An air actuator has to stand above a valve, with the valve's stem seal still in reach of a spanner. Sizes are from the centre of the valve's top face, x along the pipe, y across.

- Below: four M8 tapped holes at x, y = ±36.1 mm, in a face 91 mm long in x.
- Above: the actuator's base, about 92 mm square, four M10 holes at the same x and y.
- Height between them: 85 to 95 mm; the coupling is made to suit.
- Coupling: 38 mm diameter, turning on the centre line and passing up into the actuator.
- Gland plate: 52 mm wide in x, sinking to 3.5 mm above the face; its nuts at y = ±48 mm are worked from both y sides.
- Torque about the vertical: 320 N m if the valve jams.
- Outdoors, hosed down; 800 a year, at low cost.

Low cost at 800 a year rules out a pattern or a welding jig, so I look for a stock section that already has the shape. Rectangular 304 tube, 114.3 x 88.9 x 4.76 mm, gives the height, two walls and flat faces for both sets of bolts.

A 94 mm length covers the actuator's base. The tube's axis runs across the pipe, so its open ends face the gland nuts and its walls shield the coupling on the other two sides. These walls also take the jam torque edgewise, along their 94 mm.

A 57 mm slot through the bottom leaves two turned-in feet and clears the gland plate by 2.5 mm a side. It leaves only 3.1 mm beside each 9 mm foot hole, which I accept. The holes above are 11 mm, and a 42 mm hole passes the coupling with 2 mm all round.

CAD program (build123d, mm):

```python
"""Bracket."""

from math import sqrt
from build123d import *

F10 = 102 / sqrt(2)
TUBE_W, TUBE_H, TUBE_WALL, TUBE_R, TUBE_L, FOOT_GAP, SHAFT_HOLE = 114.3, 88.9, 4.76, 9.5, 94, 57, 42
UP = (Align.CENTER, Align.CENTER, Align.MIN)
DOWN = (Align.CENTER, Align.CENTER, Align.MAX)
FOOT_HOLE, BASE_HOLE = 9, 11

with BuildPart() as bracket:
    with BuildSketch(Plane.XZ):
        with Locations((0, TUBE_H / 2)):
            RectangleRounded(TUBE_W, TUBE_H, TUBE_R)
            RectangleRounded(TUBE_W - 2 * TUBE_WALL, TUBE_H - 2 * TUBE_WALL, TUBE_R - TUBE_WALL, mode=Mode.SUBTRACT)
        Rectangle(FOOT_GAP, 3 * TUBE_WALL, mode=Mode.SUBTRACT)
    extrude(amount=TUBE_L / 2, both=True)
    with GridLocations(F10, F10, 2, 2):
        Cylinder(FOOT_HOLE / 2, TUBE_WALL, align=UP, mode=Mode.SUBTRACT)
    with Locations((0, 0, TUBE_H)):
        Cylinder(SHAFT_HOLE / 2, TUBE_WALL, align=DOWN, mode=Mode.SUBTRACT)
        with GridLocations(F10, F10, 2, 2):
            Cylinder(BASE_HOLE / 2, TUBE_WALL, align=DOWN, mode=Mode.SUBTRACT)

result = bracket.part
```
